Guide the stem of a vacuum valve where it passes through the lid. The stem slides up and down without turning, and the guide must be replaceable from below. Heights are from the lid's underside, on the stem's axis.

- Stem: 17-4PH, 24.9 mm, stroke 33 mm. Its lower end is slit, and the slit rises to 14.2 mm when the valve is open. A flat along the stem, 1.15 mm deep, vents the bellows past the guide; its ends stay below 9 mm and above 29 mm.
- Seat in the lid's collar: 28 mm bore from 8 to 20 mm, with a 30 mm recess below it. A snap ring supports the guide at 6 mm.
- Above the collar is a bellows of 31 mm inside diameter. The stem's head comes down to 37 mm.
- A bracket under the lid stands 14 mm from the axis on one side. It is a fork, and its gap, 6.4 mm wide, faces the stem. The guide has to get past it.
- Side load: up to 2.5 kN when the valve is forced.
- 1e-9 mbar, 150 °C bake, no grease, 40,000 cycles.
- 800 a year.

A stainless guide would seize on a stainless stem in vacuum, so the bush is CuSn12 bronze, turned, and runs dry.

The slit in the stem decides where it may bear. If its edges ran into the bearing face they would scrape it. The 25 mm land therefore begins at 15 mm, 0.8 mm above the slit's highest place, and is 10 mm long. Below that the bore opens to 25.6 mm. To gain this length the bush stands 5 mm out of the collar, inside the bellows. The forced side load gives 2,500/(25 × 10) = 10 MPa on the land, which is low for this bronze.

A rim of 29.8 mm, 2 mm thick, is held between the collar's shoulder and the snap ring, so the bush cannot move with the stem. With the ring out it slides down. The rim alone would catch on the bracket, so it has a flat 13.6 mm from the axis, 0.4 mm clear of the bracket's nearest point; the fit there is to be tested. A flat at 14 mm would leave no gap, and the bush's 0.05 mm of play to each side on the stem is too little for a welded bracket. The flat is on the rim alone, as the body above it clears the fork's cheeks by as much: 14 − √(13.975² − 3.2²) = 0.4 mm.

CAD program (CadQuery, mm):

```python
"""Guide bush. It slides over the stem from below, where the flat on its rim lets it past the bracket.

z = 0 is the bush's lower face, 6 mm above the lid's underside.
"""

import cadquery as cq

STEM_D = 25
BUSH_D = 28
BUSH_L = 19
BUSH_LAND = 10
BUSH_RIM_D = 30
BUSH_RIM_T = 2
BUSH_FLAT = 13.6  # from the axis; the bracket stands at 14

BUSH_SECTION = [  # (diameter, z); it bears only above the highest place of the stem's slit
    (STEM_D + 0.6, 0),
    (BUSH_RIM_D - 0.2, 0),
    (BUSH_RIM_D - 0.2, BUSH_RIM_T),
    (BUSH_D - 0.05, BUSH_RIM_T),
    (BUSH_D - 0.05, BUSH_L - 0.4),  # 0.4 chamfer outside
    (BUSH_D - 0.05 - 2 * 0.4, BUSH_L),
    (STEM_D + 2 * 0.3, BUSH_L),  # 0.3 chamfer inside
    (STEM_D, BUSH_L - 0.3),
    (STEM_D, BUSH_L - BUSH_LAND),
    (STEM_D + 0.6, BUSH_L - BUSH_LAND - 0.5),
]

bush = (
    cq.Workplane("XZ")
    .polyline([(d / 2, z) for d, z in BUSH_SECTION])
    .close()
    .revolve(360, (0, 0), (0, 1))
)

# the flat, on the rim alone; the fork's gap lets the body past
flat = (
    cq.Workplane("YZ", origin=(-BUSH_FLAT, 0, 0))
    .rect(2 * BUSH_RIM_D, 2 * BUSH_RIM_T)
    .extrude(-BUSH_RIM_D)
)

result = bush.cut(flat)
```
